Power, signals and air enter a robot through a box on the rear of its base. This piece is the box without its lid.

Datum: the base's rear pad, height 0 at the robot's foot, x = 0 in the middle.
- Pad: M8 threads at x = ±95, heights 75 and 265; cable duct 164 wide, from height 50 to 188. Three M8 earth screws at x = -96, heights 120, 165 and 210.
- Inside: an electronics case 220 × 120 × 55 with 20 mm glands on its face, on 12 mm standoffs with M3 studs at x = -76 and 156, heights 223 and 293.
- Lid: inner face 152 mm from the pad; it laps the leaning sides, with M6 screws at heights 66 and 302, 129.5 mm from the pad.
- Above height 350 the robot's column sweeps past.
- Drips from above. 800 a year.

One sheet can form the back and all four walls, so I fold it from 3 mm S235 and powder-coat it, with a patch masked bare under each earth screw; no corner needs welding.

The roof ends at height 333, which keeps 17 mm below the sweep. The walls stand 152 mm deep less a gap to the lid. Standoffs, case and glands take 87 mm of that, so about 62 mm stays free for the cables to turn. The roof's edge stops 2.7 mm short of the lid, which leaves room for a squeezed foam strip against drips.

The back is 412 mm wide at the bottom and 346 at the top. Because the sides lean inward, the floor is folded last, and its bend is cut back 24 mm at each end to pass between them.

The window over the duct starts 8 mm above the duct's floor. Clinch nuts in the sides take the lid's M6 screws, as 3 mm sheet holds too little thread.

The model, in build123d:

```python
"""Connector box, drawn lying on its back: y is the height above the robot's foot, z the distance from the pad."""

import math
from collections import namedtuple
from build123d import *

CLEARANCE = {3: 3.4, 4: 4.5, 5: 5.5, 6: 6.6, 8: 9, 10: 11, 12: 13.5, 16: 17.5, 24: 26}
CLINCH = {4: (5.4, 7.9, 2), 6: (8.7, 11, 4)}  # self-clinching nuts: hole, diameter, height
BEND_K = 0.43
Holes = namedtuple("Holes", "at spots d depth kind through pitch sink", defaults=("drill", False, None, 0))  # kind: drill, tap, ream, flat; sink: a 90 degree mouth
Bend = namedtuple("Bend", "a b angle")  # the radius starts on the line from a to b; the flap lies to its right
Sheet = namedtuple("Sheet", "t outline holes taps nuts windows bends", defaults=((), (), (), (), ()))  # holes (x, y, d); taps and clinch nuts (x, y, M)


def rear(y, x=0, z=0):
    return Plane((x, y, z), (1, 0, 0), (0, -1, 0))


def corners(u, v, centre=(0, 0)):
    return tuple((centre[0] + a * u, centre[1] + b * v) for a, b in ((-1, -1), (1, -1), (1, 1), (-1, 1)))


def oblong(u0, u1, v0, v1, r=0):
    return (u0, v0, r), (u1, v0, r), (u1, v1, r), (u0, v1, r)


def outline(points):
    """The face inside corners (u, v) or (u, v, radius)."""
    spots, rim = [Vector(p[0], p[1]) for p in points], []
    for k, (point, here) in enumerate(zip(points, spots)):
        radius = point[2] if len(point) > 2 else 0
        a, b = (spots[k - 1] - here).normalized(), (spots[(k + 1) % len(spots)] - here).normalized()
        half = math.radians(a.get_angle(b)) / 2
        back = radius / math.tan(half)
        rim.append((here + a * back, here + (a + b).normalized() * (radius / math.sin(half) - radius), here + b * back) if radius else (here,))
    edges = []
    for corner, following in zip(rim, rim[1:] + rim[:1]):
        if len(corner) == 3:
            edges.append(Edge.make_three_point_arc(*corner))
        if (following[0] - corner[-1]).length > 1e-6:
            edges.append(Edge.make_line(corner[-1], following[0]))
    return Face(Wire(edges))


def pad(at, points, z0, z1, mode=Mode.ADD):
    extrude(at.offset(z0) * outline(points), z1 - z0, dir=at.z_dir, mode=mode)


def rods(at, spots, d, z0, z1):
    return [Solid.make_cylinder(d / 2, z1 - z0, Plane(at.from_local_coords((u, v, z0)), at.x_dir, at.z_dir)) for u, v in spots]


def pins(at, spots, d, z0, z1, mode=Mode.ADD):
    add(rods(at, spots, d, z0, z1), mode=mode)


def bend_radius(t):
    return 1.5 * t


def allowance(t, angle):
    return math.radians(abs(angle)) * (bend_radius(t) + BEND_K * t)


def bend_frame(bend):
    """In the flat: x runs across the bend toward the flap, y along it."""
    along = (Vector(bend.b) - Vector(bend.a)).normalized()
    return Plane(Vector(bend.a), (along.Y, -along.X, 0), (0, 0, 1))


def bend_axis(t, bend):
    height = t + bend_radius(t) if bend.angle > 0 else -bend_radius(t)
    return Axis((*bend.a, height), bend_frame(bend).y_dir * (-1 if bend.angle > 0 else 1))


def on_flap(t, bend, along, out):
    """The spot of the flat that lies so far along the bend and so far beyond the end of its radius."""
    spot = bend_frame(bend).from_local_coords((allowance(t, bend.angle) + out, along))
    return spot.X, spot.Y


def fold(sheet, spot):
    """The move that takes a spot of the flat to its place on the bent piece."""
    for bend in sheet.bends:
        local = bend_frame(bend).to_local_coords(Vector(spot[0], spot[1]))
        if local.X > 0 and -100 < local.Y < math.dist(bend.a, bend.b) + 100:
            axis = bend_axis(sheet.t, bend)
            back = bend_frame(bend).x_dir * -allowance(sheet.t, bend.angle)
            return Pos(axis.position) * Location((0, 0, 0), axis.direction, abs(bend.angle)) * Pos(back - axis.position)
    return Location()


def nut_holes(sheet):
    return [(x, y, CLINCH[size][0]) for x, y, size in sheet.nuts]


FOOT = 415
DUCT_FLOOR = 50
BOX_TAPS = Holes(rear(-FOOT), corners(95, 95, (0, 170)), 8, 16, "tap")
BOND_TAPS = Holes(rear(-FOOT), [(-96, 165), (-96, 120), (-96, 210)], 8, 16, "tap")  # for the earth wires of socket, lid and column
BOX_T, BOX_FACE = 3, -570
BOX_BACK = [(-206, 41.5), (206, 41.5), (173, 325.5), (-173, 325.5)]
BOX_FLAP = -FOOT - BOX_FACE - 2 * BOX_T - bend_radius(BOX_T)
BOARD_SPOT = (40, 258)
CASE_EARS = corners(116, 35)
FOAM_GAP = 2.7


def edge_bend(a, b, angle, out=0, short=2):
    """The bend along the edge from a to b, short of each corner and moved outward by out."""
    frame = bend_frame(Bend(a, b, angle))
    return Bend(*(tuple(frame.from_local_coords((out, along)))[:2] for along in (short, math.dist(a, b) - short)), angle)


def box_flap(bend, out, short):
    """A wall, widened beyond its radius so that the corners close."""
    length, more = math.dist(bend.a, bend.b), short + 3.7
    return bend.a, *(on_flap(BOX_T, bend, *spot) for spot in ((0, 1), (-more, 1), (-more, out), (length + more, out), (length + more, 1), (length, 1))), bend.b


BOX_RELIEFS = (24, 2, 2, 2)  # the floor is folded last, between the leaning sides
BOX_BENDS = [edge_bend(a, b, 90, short=short) for a, b, short in zip(BOX_BACK, BOX_BACK[1:] + BOX_BACK[:1], BOX_RELIEFS)]
BOX = Sheet(BOX_T, [corner for bend, gap, relief in zip(BOX_BENDS, (0.5, 4.5, FOAM_GAP, 4.5), BOX_RELIEFS) for corner in box_flap(bend, BOX_FLAP - gap, relief)],
            holes=[(*spot, CLEARANCE[8]) for spot in (*BOX_TAPS.spots, *BOND_TAPS.spots)],
            taps=[(BOARD_SPOT[0] + u, BOARD_SPOT[1] + v, 3) for u, v in CASE_EARS],
            nuts=[(*on_flap(BOX_T, bend, along, BOX_FLAP - bend_radius(BOX_T) - 18), 6) for bend in BOX_BENDS[1::2] for along in (22, 260)],
            windows=[oblong(-82, 82, DUCT_FLOOR + 8, 188, 20)], bends=BOX_BENDS)
sheet = BOX

with BuildPart() as blank:
    pad(Plane.XY, sheet.outline, 0, sheet.t)
    for window in sheet.windows:
        pad(Plane.XY, window, 0, sheet.t, Mode.SUBTRACT)
    for x, y, d in (*sheet.holes, *sheet.taps, *nut_holes(sheet)):
        pins(Plane.XY, [(x, y)], d, 0, sheet.t, Mode.SUBTRACT)
    for bend in sheet.bends:
        pad(bend_frame(bend), oblong(0, allowance(sheet.t, bend.angle), 0, math.dist(bend.a, bend.b)), 0, sheet.t, Mode.SUBTRACT)
with BuildPart() as piece:
    add([fold(sheet, tuple(panel.center())) * panel for panel in blank.solids()])
    for bend in sheet.bends:
        frame = bend_frame(bend)
        edge = Plane(frame.origin, frame.y_dir, frame.x_dir) * outline(oblong(0, math.dist(bend.a, bend.b), 0, sheet.t))
        revolve(edge, bend_axis(sheet.t, bend), abs(bend.angle))

result = piece.part
```
